Design the piece that makes both one-way valves of a small diaphragm air pump, and seals the joint they sit in. The pump serves a laboratory pipette controller, built at 20,000 a year with one such piece in each.

Positions are x, y from the centre of two 18 mm square plates, seen from the front.

- The rear plate's four collars, 3.4 mm across at (±7, ±7), hold the plates 0.48 mm apart.
- A 1.6 mm dowel crosses the gap at (0, -5.5).
- Inlet: a 1.5 mm port in the front plate at (3.1, 2.8). Air passes rearward only.
- Outlet: a 1.4 mm port in the rear plate at (-3.1, 2.8). Air passes forward only.
- Opposite each port is a pocket 0.8 mm deep and 4 mm wide, round about the port's centre. It runs 2.7 mm from there, downward and outward at 45 degrees.
- The valves work 117 times a second, against up to 0.3 bar, in room air.
- Wrong assembly must be impossible.

One silicone sheet, 0.6 mm thick, does the work of two valves and a gasket. The plates close to 0.48 mm, which squeezes it by 20%.

Each flap is a tongue 2.4 mm wide, rooted 2.7 mm from its port's centre, and returns by its own stiffness. It overlaps its port by at least 0.45 mm all round. Over its pocket the flap is not squeezed, so it would stand about 0.06 mm proud of the clamped sheet, and rests on its port with a slight preload. At 0.3 bar the air holds the inlet flap shut with 0.03 N/mm² × 1.77 mm² = 0.05 N.

The slot round each flap is 0.8 mm wide, too fine for a steel-rule die, so the sheet is compression moulded. Between the two slots 2.2 mm of rubber keeps inlet and outlet apart.

The corners are cut away round the collars, since closed holes would leave only 0.2 mm of rubber at the edge. The single dowel hole stops the sheet going in upside down. Its halves mirror each other, so either face may lie forward.

The part in build123d (millimetres):

```python
"""Valve sheet."""

from build123d import *

PLATE_W = 18
PUMP_SCREW_PITCH = 14
SHEET_T = 0.6
FLAP_X = 3.1
FLAP_Y = 2.8
COLLAR_STOP_D = 3.4
FLAPS = [Pos(side * FLAP_X, FLAP_Y) * Rot(0, 0, -side * 135) for side in (1, -1)]  # inlet, outlet
DOWEL, DOWEL_D = Pos(0, -5.5), 1.6  # keeps the sheet from going in upside down


def flap(width):
    """The outline round a valve's flap, about its port."""
    with BuildSketch() as outline:
        Circle(width / 2)
        Rectangle(width, 2.7, align=(Align.CENTER, Align.MIN))
    return outline.sketch


r = COLLAR_STOP_D / 2 + 0.1
notch = PLATE_W - PUMP_SCREW_PITCH + 2 * r
with BuildPart() as sheet:
    with BuildSketch():
        Rectangle(PLATE_W, PLATE_W)
        with GridLocations(PLATE_W, PLATE_W, 2, 2):
            RectangleRounded(notch, notch, r, mode=Mode.SUBTRACT)
        with Locations(*FLAPS):
            add(flap(4), mode=Mode.SUBTRACT)
            add(flap(2.4))
        with Locations(DOWEL):
            Circle(DOWEL_D / 2 + 0.1, mode=Mode.SUBTRACT)
    extrude(amount=SHEET_T)

result = sheet.part
```
